In the tilt linkage of a glass manipulator, a cylinder's forked rod end meets two links at a "knee". This lever guides the knee along its arc.

- The knee's pin lies 98 mm behind and 267 mm above the lever's fixed pivot, so the centres are 284.4 mm apart.
- At the knee the lever runs inside a fork slot 21 mm wide, on a 30 mm pin in a bush of 34 mm outside diameter, 20 mm wide.
- At the pivot a boss of 47.6 mm diameter is welded in.
- Force along the lever: up to 93 kN in tension and 63 kN in compression.
- The two bores must be parallel.
- 150 a year.

The lever only pulls and pushes between its two pins, so a flat plate is enough. The fork slot limits its thickness, and 19.05 mm S355 leaves about 1 mm a side.

The outline is drawn taut round two circles. At the knee a 33 mm radius round the 34 mm bore leaves 32 × 19.05 = 610 mm² of steel, or 152 MPa at 93 kN. At the pivot the radius grows to 44 mm, because the boss takes a larger hole. Buckling is no concern at this length.

The profile is laser-cut. The bores are finished in line after the boss is welded in, since the weld's heat would otherwise pull them out of parallel. Two 9 mm holes between the pins clamp the plate to the boring fixture.

CAD program (build123d, mm):

```python
"""Rocker, the lever, drawn flat: x runs forward and y up from the pivot of the manipulator's boom. ROCKER is the lever's fixed pivot, KNEE the knee's pin."""

import math
from functools import cache
from build123d import *

def polar(radius, degrees, centre=(0, 0)):
    return centre[0] + radius * math.cos(math.radians(degrees)), centre[1] + radius * math.sin(math.radians(degrees))


T19 = 19.05
CLEAR = {3: 3.4, 4: 4.5, 6: 6.6, 8: 9, 10: 11, 12: 13.5, 16: 17.5}  # clearance holes, ISO 273
SEAM = 0.3  # a cut hole is so much larger than what is welded into it
BUSH_OD = {30: 34, 40: 44, 50: 55}  # wrapped bushes, ISO 3547
ROCKER = (3710, 170)
KNEE = (3612, 437)
SMALL_BOSS = 47.625


def wrap(*circles):
    """A face drawn taut, anticlockwise, round circles (x, y, r): r = 0 is a corner, a negative r a hollow."""
    pairs = list(zip(circles, circles[1:] + circles[:1]))
    leave = [math.degrees(math.atan2(b[1] - a[1], b[0] - a[0]) - math.acos((a[2] - b[2]) / math.dist(a[:2], b[:2]))) for a, b in pairs]
    with BuildSketch() as sketch:
        with BuildLine():
            for k, (a, b) in enumerate(pairs):
                if a[2]:
                    swept = (leave[k] - leave[k - 1]) % 360 - 360 * (a[2] < 0)
                    ThreePointArc(*[polar(a[2], leave[k - 1] + swept * share, a) for share in (0, 0.5, 1)])
                Line(polar(a[2], leave[k], a), polar(b[2], leave[k], b))
        make_face()
    return sketch.sketch


def holes(d, points):
    with Locations(*points):
        Hole(d / 2)


@cache
def make_rocker():
    with BuildPart() as rocker:
        extrude(wrap((*ROCKER, 44), (*KNEE, 33)), T19)
        holes(SMALL_BOSS + SEAM, [ROCKER])
        holes(BUSH_OD[30], [KNEE])
        holes(CLEAR[8], [Vector(ROCKER) + (Vector(KNEE) - Vector(ROCKER)) * share for share in (0.25, 0.6)])  # to clamp it for boring
    return rocker.part


result = make_rocker()
```
